A survey boat's radio antenna stands upright beside the top of its square mast, and this part holds it there. The antenna weighs 90 g and rises 160 mm; it has a 23 mm flange, and below that an M16 × 1.5 neck 22 mm long, with its cable leaving straight down. Its axis must be 18.5 mm out from the mast's port face and 48 mm forward of the mast's centre, with the flange level with the mast's top. Two M5 threads behind that face lie 7.5 mm below the top, 30 mm and 8 mm forward of the centre. Wind, spray and the odd knock; 20 a year.

The antenna and its fixing screws stand at right angles and side by side, which a small milled block joins most simply. It is 6061-T6, black anodised.

Its height of 24 mm takes the whole 22 mm neck in an M16 thread, so the antenna is held over its full length and needs no nut underneath. The cable leaves freely through the open bottom.

The block is 64 mm long and reaches aft from the antenna to both M5 screws, which pass straight through its 32 mm depth into the mast. They lie 18 and 40 mm behind the antenna's axis, so about 7 mm of metal remains between the nearer one and the large thread. Two screws keep the block from turning if the antenna is knocked.

The flat back lies against the mast. The outer corner by the antenna is rounded 12 mm and follows its flange.

The part in FreeCAD (millimetres):

```python
"""Whip clamp. About the whip's thread, on the top face."""

import FreeCAD as App
import Part
from FreeCAD import Vector

CLEAR = {3: 3.4, 4: 4.5, 5: 5.5, 6: 6.6, 8: 9.0, 12: 12.2, 16: 16.3}
MAST_W = 127
HEAD_T, HEAD_SCREW = 15, 30
WHIP_AT, WHIP_CLAMP, WHIP_SCREWS = (-48, -82), (64, 32, 24), (-HEAD_SCREW, -8)
UP = Vector(0, 0, 1)


def side(s):
    return Vector(0, s, 0)


def round_upright(shape, x, y, r):
    """Round the upright edge at (x, y)."""
    edges = [e for e in shape.Edges
             if (e.CenterOfMass - Vector(x, y, e.CenterOfMass.z)).Length < 1e-4]
    return shape.makeFillet(r, edges)


def holes(d, points, way, depth):
    """Holes that enter at the points, on a face that looks along way."""
    return [Part.makeCylinder(d / 2, depth, Vector(*p), way * -1) for p in points]


l, w, h = WHIP_CLAMP
wall = -MAST_W / 2 - WHIP_AT[1]
clamp = Part.makeBox(l, w, h, Vector(-14, wall - w, -h))
clamp = round_upright(clamp, -14, wall - w, 12)
clamp = round_upright(clamp, l - 14, wall - w, 4)
clamp = clamp.cut(holes(16, [(0, 0, 0)], UP, h))
clamp = clamp.cut(holes(CLEAR[5], [(x - WHIP_AT[0], wall, -HEAD_T / 2) for x in WHIP_SCREWS], side(1), w))

result = clamp
Part.show(result)
```
